- Job: each of fifty small lamps on a toy robot's face board must show as a separate dot, and an infrared emitter must not shine straight into its receiver.
- Datum: the board's front face, z forward; x from the middle, y above the floor.
- Lamps: two fields of five by five at 4.4 mm pitch, centred at x ±14, y 106.
- The flat back of the face wall is at z 4.5, with a 20.8 mm square window before each field. A 0.2 mm frosted film goes between.
- Emitter at (-9, 91): it shines through a 7.1 mm hole in the wall, to a visor whose back is just over 10 mm from the board. Receiver at (9, 91), behind an 8 by 5.4 window.
- Two posts, 4.4 to 4.5 across, stand at (0, 91) and (0, 119.8); the board is screwed to them.
- Eight solder pins at 2 mm pitch stand upright at (0, 105.6).
- Indoors, no load but the clamping; 100,000 a year.

Light must not leak between dots 4.4 mm apart, so I want solid black walls the whole way from board to film. One injection moulding in black ABS gives all fifty channels at once.

A 1.5 mm plate carries two blocks, 23.2 mm square. They overlap the 20.8 windows by 1.2 mm all round and end at z 4.3, which leaves 0.2 for the film. The holes are 2.7 mm at the front and widen toward the board by 1 degree a side, so the pins draw out. At least 1.5 mm of wall stays between them.

The emitter gets a sleeve, 4.5 mm inside at its tip, that passes through the face wall to z 9.8. Its light thus starts close behind the visor. The receiver gets a hood that reaches the wall at z 4.5 and shuts it in.

Two 4.7 mm holes set the mask on the posts, and the board clamps it, so it needs no screws of its own. A slot of 2.6 by 17 mm clears the solder pins.

The part in CadQuery (millimetres):

```python
"""Lamp mask. Keeps the light of each lamp to its own dot."""

import math
import cadquery as cq

DRAFT = 1.0
RIB_DRAFT = 0.6
PIN_DRAFT = 0.9
BOSS_D = 4.8
FACE_WALL = 23.5
EYE_X, EYE_Y, DOT_PITCH, DOTS, DOT_D = 14, 106, 4.4, 5, 2.7
EYE_DOTS = [(side * EYE_X + (i - 2) * DOT_PITCH, EYE_Y + (j - 2) * DOT_PITCH) for side in (-1, 1) for i in range(DOTS) for j in range(DOTS)]
EYE_BLOCK = 23.2
MASK_T = 4.5
MASK_PLATE = 1.5
FILM_T = 0.2
IR_SPOTS = [(-9, 91), (9, 91)]  # emitter and receiver
IR_SLEEVE_BORE, IR_SLEEVE_TOP, IR_ROOM, IR_WALL = 4.6, 28.8, (8, 5.4), 1
FACE_POSTS, FACE_BOARD_Z = [(0, 91), (0, 119.8)], FACE_WALL - MASK_T
FACE_SOCKETS = {"neck": (0, 105.6, 90, 8, "PH"), "microphone": (18.4, 90.8, 0, 2, "PH"), "touch": (-18.4, 90.8, 0, 2, "PH")}


def rect(at, long, wide, r=0, z=0.0):
    """A rectangle centred on a spot, with rounded corners if r is given."""
    sketch = cq.Sketch().rect(long, wide)
    if r:
        sketch = sketch.vertices().fillet(r).reset()
    return sketch.moved(cq.Location(cq.Vector(at[0], at[1], z)))


def slope(angle):
    return math.tan(math.radians(angle))


def block(at, long, wide, r, z0, z1, draft=RIB_DRAFT, inset=0.0):
    """The outline at z0, carried to z1 and growing on the way by the draft."""
    levels = [(z0, inset), (z1, inset - abs(z1 - z0) * slope(draft))]
    sections = [rect(at, long - 2 * i, wide - 2 * i, r and r - i, z) for z, i in levels]
    return cq.Workplane("XY").placeSketch(*sections).loft(ruled=True).val()


def pin(at, d, z0, z1, draft=PIN_DRAFT):
    """A round post or hole, d across at z0, growing toward z1 by the draft."""
    height = abs(z1 - z0)
    return cq.Solid.makeCone(d / 2, d / 2 + height * slope(draft), height, cq.Vector(at[0], at[1], z0), cq.Vector(0, 0, z1 - z0))


def infrared_rooms(wall=0.0):
    """A sleeve leads the emitter's light up to the visor, and a hood shuts the receiver in against the face wall."""
    return [
        pin(IR_SPOTS[0], IR_SLEEVE_BORE + 2 * wall - 0.1, IR_SLEEVE_TOP - FACE_BOARD_Z, 0, RIB_DRAFT),
        block(IR_SPOTS[1], *IR_ROOM, 0.5, MASK_T, 0, RIB_DRAFT, -wall),
    ]


top = MASK_T - FILM_T
plate_at = (0, (FACE_POSTS[0][1] + FACE_POSTS[1][1]) / 2)
mask = (
    cq.Workplane("XY")
    .placeSketch(rect(plate_at, 2 * EYE_X + 2, FACE_POSTS[1][1] - FACE_POSTS[0][1] + 8.4, 2))
    .extrude(MASK_PLATE)
)

half, (sleeve_x, sleeve_y) = EYE_BLOCK / 2, IR_SPOTS[0]
rib_end = EYE_Y - half + 1
mask = mask.union(cq.Workplane(obj=block((sleeve_x, (sleeve_y + rib_end) / 2), IR_SLEEVE_BORE, rib_end - sleeve_y, 0, top, 0)))
for solid in [*(block((x, EYE_Y), EYE_BLOCK, EYE_BLOCK, 2, top, 0, DRAFT) for x in (-EYE_X, EYE_X)), *infrared_rooms(IR_WALL)]:
    mask = mask.union(cq.Workplane(obj=solid))

openings = [*(pin(at, DOT_D, top + 0.1, -0.1, DRAFT) for at in EYE_DOTS), *infrared_rooms()]
mask = mask.cut(cq.Workplane(obj=cq.Compound.makeCompound(openings)))
mask = mask.cut(cq.Workplane("XY").pushPoints(FACE_POSTS).circle((BOSS_D - 0.1) / 2).extrude(MASK_PLATE))
mask = mask.cut(cq.Workplane("XY").placeSketch(rect(FACE_SOCKETS["neck"][:2], 2.6, 17, 1)).extrude(MASK_PLATE))

result = mask
```
